We need the first gear of a small toy gearmotor, pressed on the motor's shaft.

- It drives a nylon crown gear with 29 teeth, module 0.5, 20 degree pressure angle, at a reduction of 3.2 to 1.
- Distances are from the motor's front face. The crown's teeth lie at 5.1 to 6.2 mm.
- The shaft is 2 mm thick and ends at 9 mm. It has a rolled knurl, 0.075 mm high, from 5 to 8 mm.
- The motor's nose ends at 1.6 mm. Another gear turns past the shaft's end at 9.5 mm.
- Speed is up to 7,200 rpm, greased.
- Worst torque is 2.7 mN m, when a child forces the wheels back.
- 50,000 a year.

A reduction of 3.2 from 29 teeth means nine teeth. Acetal runs well against nylon at this speed, and a mould forms teeth and bore in one shot.

With so few teeth the root is thin, so the profile is shifted outward by 0.3 module. That also sharpens the crest: at full height it would be 0.10 mm wide. I cut the addendum to 0.9 module, which leaves 0.19 mm.

The crown needs only 1.1 mm of tooth. The pinion is 5 mm long for its grip, covers the whole knurl and ends flush with the shaft. The bore is 1.98 mm, so the shaft is a light press fit and the knurl's ridges bite. About 0.8 mm of wall remains between bore and tooth root.

At the pitch radius of 2.25 mm, 2.7 mN m gives 1.2 N on a tooth, a small load.

CAD program (FreeCAD, mm):

```python
"""Motor pinion. z = 0 is its end toward the motor, 4 mm from the motor's front face; z runs toward the shaft's end."""

import math
import FreeCAD as App
import Part
from FreeCAD import Vector

LEAD_IN = 0.3
MOTOR_SHAFT_D = 2
PINION_GRIP = 0.02
MODULE, PRESSURE_ANGLE, SHIFT, BACKLASH = 0.5, 20, 0.3, 0.1
MOTOR_TEETH = 9
MOTOR_PINION_L = 5


def polar(r, radians):
    return Vector(r * math.cos(radians), r * math.sin(radians), 0)


def half_tooth(module, teeth, shift, backlash, r, angle=PRESSURE_ANGLE):
    """Half the angle that an involute tooth fills at the radius r."""
    pitch_r, alpha = module * teeth / 2, math.radians(angle)
    roll = math.acos(min(pitch_r * math.cos(alpha) / r, 1))
    thickness = module * (math.pi / 2 + 2 * shift * math.tan(alpha)) - backlash / 2
    return thickness / (2 * pitch_r) + math.tan(alpha) - alpha - math.tan(roll) + roll


def gear_section(module, teeth, shift, depths=(1, 1.25), angle=PRESSURE_ANGLE):
    """Involute teeth with round roots. A pinion (shift above 0) has a tooth on +x, a wheel a gap."""
    pitch_r = module * teeth / 2
    root, tip = pitch_r + module * (shift - depths[1]), pitch_r + module * (shift + depths[0])
    start = max(pitch_r * math.cos(math.radians(angle)), root + 0.4 * module)
    flank = [(r, half_tooth(module, teeth, shift, BACKLASH, r, angle)) for r in (start, 0.55 * start + 0.45 * tip, tip)]
    step, foot = 2 * math.pi / teeth, flank[0][1]
    edges = []
    for k in range(teeth):
        at = step * (k + (0 if shift > 0 else 0.5))
        rising = [polar(r, at - half) for r, half in flank]
        falling = [polar(r, at + half) for r, half in reversed(flank)]
        edges += [
            Part.Arc(*rising).toShape(),
            Part.LineSegment(rising[-1], falling[0]).toShape(),
            Part.Arc(*falling).toShape(),
            Part.Arc(polar(start, at + foot), polar(root, at + step / 2), polar(start, at + step - foot)).toShape(),
        ]
    return Part.Face(Part.Wire(edges))


def plain_bore(d, z0, z1, lead_in=LEAD_IN):
    """The room of a round bore with a lead-in at both ends."""
    bottom = Part.makeCone(d / 2 + lead_in, d / 2, lead_in, Vector(0, 0, z0))
    middle = Part.makeCylinder(d / 2, z1 - z0 - 2 * lead_in, Vector(0, 0, z0 + lead_in))
    top = Part.makeCone(d / 2, d / 2 + lead_in, lead_in, Vector(0, 0, z1 - lead_in))
    return middle.multiFuse([bottom, top]).removeSplitter()


pinion = gear_section(MODULE, MOTOR_TEETH, SHIFT, (0.9, 1.25)).extrude(Vector(0, 0, MOTOR_PINION_L))
pinion = pinion.cut(plain_bore(MOTOR_SHAFT_D - PINION_GRIP, 0, MOTOR_PINION_L, LEAD_IN / 2))

result = pinion
Part.show(result)
```
